- In a push-on, push-off switch, this part rides under the button and tips a lever the other way at each push.
- Datum: button axis, and the button's track face at z = 0; the button moves toward -z by 2 mm.
- Track: end stops at x = ±5.1; side walls at y = ±3.45; rails reach in to y = ±2.85 with upper faces at z = -2.5.
- A centring spring, 2.2 mm across and 5 long, lies along x with its axis on the track face.
- Lever: pivot at z = -8.8, swing 13° either way. It has two round-topped horns, 3 wide, 0.5 mm radius. At rest the high one is at x = 2.38 with its top at z = -5.7, the low one at x = -3.28 and z = -7.0. After each push they are mirrored.
- The low horn must rise freely while the high one is pressed down, with up to 12 N.
- Below the track, a 9.7 x 4 mm opening.
- 200,000 a year, each good for 40,000 pushes.

The part slides at every push and must also return under a weak spring, so it is moulded in acetal.

The head, 7 x 6.6 x 2.4 mm, runs between track and rails with 0.1 mm play in height. Between the end stops it can shift 1.6 mm either way. A pocket 1.2 mm deep takes half of the centring spring.

The foot is 6.1 mm long, and each end has a sloping lip 0.5 mm high. At rest the lips clear the high horn by 0.25 mm. When the button goes in, the horn meets a slope and draws the cam toward its own side, by 1.2 mm at the end of the lever's swing, 0.4 mm short of the stop. The foot's far end is then at x = -1.84. The other horn passes the lip about 0.16 mm clear and rises to x = -2.38, where its 0.5 mm radius leaves only 0.03 mm. Should it touch there, it meets the foot's upright end and only pushes the cam on toward the stop. Without the shift it would strike the foot from below.

The flat between the lips then presses the high horn down. Both ends are alike, so the next push works in mirror image.

CAD program (CadQuery, mm):

```python
"""Slide cam. Either lip hooks a horn of the lever, which then draws the cam aside.

Drawn with the button's track face at z = 4 (CAM_TOP), so each z here is 4 more than in the brief.
"""

import math

import cadquery as cq

WALL = 1.2
CAM_L = 7
CAM_W = 6.6
CAM_TOP = 4
CAM_NECK = 1.6
CAM_FOOT, CAM_LIP, CAM_CLEAR = 6.1, (0.6, 0.5), 0.25  # at rest its lips pass over the high horn
LEVER_Z = -4.8
LEVER_TILT = math.radians(13)
HORN_X = 2.9
HORN_Z = 2
HORN_R = 0.5
CAM_TIP = LEVER_Z + HORN_X * math.sin(LEVER_TILT) + HORN_Z * math.cos(LEVER_TILT) + HORN_R + CAM_CLEAR
CENTRING_COIL = (0.2, 2.2, 8, 6, 5)

half = [
    (CAM_FOOT / 2, CAM_NECK),
    (CAM_FOOT / 2, CAM_TIP),
    (CAM_FOOT / 2 - 0.2, CAM_TIP),
    (CAM_FOOT / 2 - 0.2 - CAM_LIP[0], CAM_TIP + CAM_LIP[1]),
]
foot = (
    cq.Workplane("XZ")
    .polyline(half + [(-x, z) for x, z in reversed(half)])
    .close()
    .extrude(3 / 2, both=True)
)

result = (
    cq.Workplane("XY", origin=(0, 0, CAM_NECK))
    .rect(CAM_L, CAM_W)
    .extrude(CAM_TOP - CAM_NECK)
    .edges("|Z")
    .fillet(1)
    .faces(">Z")
    .workplane(origin=(0, 0, CAM_TOP))
    .rect(CENTRING_COIL[4], CENTRING_COIL[1] + 0.2)
    .cutBlind(-WALL)
    .union(foot)
)
```
